Hold the front bearing of a servo motor in its aluminium bracket against a push of 147 N toward the rear. With the bearing's rear face and the shaft axis as datum, the outer ring is 47 mm across and stands 0.15 mm proud of the bracket, which has M3 threads 7 mm deep on a 56 mm circle at 27° and its quarter turns; the frame around is bored 73 mm, and the coil ends begin 5 mm behind the bearing. The piece goes on before the frame and its coils, over a finished rotor that is 35 mm across at its widest, of the bearing it may touch only the outer ring, and 20,000 are needed a year.

A flat ring does this, so it is pierced and blanked from DC01 strip and zinc plated. The bore is 41 mm. That passes the 35 mm rotor with 3 mm to spare all round, and still covers a 3 mm band of the outer ring.

The outside is 66 mm, which leaves 3.3 mm of metal beyond the 3.4 mm screw holes and stays clear of the frame. Because the bearing stands 0.15 mm proud, the screws spring the plate onto it and clamp it with no shim. The plate is 2.5 mm thick; with a button head of 1.65 mm that makes 4.15 mm, inside the 5 mm before the coils. An M3 × 8 screw then has over 5 mm of thread. The push adds only 37 N to each screw.

The model, in build123d:

```python
"""Bearing retainer."""

import math
from build123d import *

CLEAR = {2: 2.4, 3: 3.4, 4: 4.5}  # clearance holes by thread
FRONT_LIP_D = 41
RETAINER_D = 66
RETAINER_T = 2.5
RETAINER_CIRCLE = 56
RETAINER_ANGLE = 27


def polar(radius, angle):
    return radius * math.cos(math.radians(angle)), radius * math.sin(math.radians(angle))


def circle_of(diameter, count, first):
    return [polar(diameter / 2, first + k * 360 / count) for k in range(count)]


RETAINER_SCREWS = circle_of(RETAINER_CIRCLE, 4, RETAINER_ANGLE)


def discs(z, diameter, places=((0, 0),)):
    with BuildSketch(Plane.XY.offset(z)) as sketch:
        with Locations(*places):
            Circle(diameter / 2)
    return sketch.sketch


def annulus(z, outside, inside):
    with BuildSketch(Plane.XY.offset(z)) as sketch:
        Circle(outside / 2)
        Circle(inside / 2, mode=Mode.SUBTRACT)
    return sketch.sketch


with BuildPart() as retainer:
    extrude(annulus(0, RETAINER_D, FRONT_LIP_D), RETAINER_T)
    extrude(discs(0, CLEAR[3], RETAINER_SCREWS), RETAINER_T, mode=Mode.SUBTRACT)

result = retainer.part
```
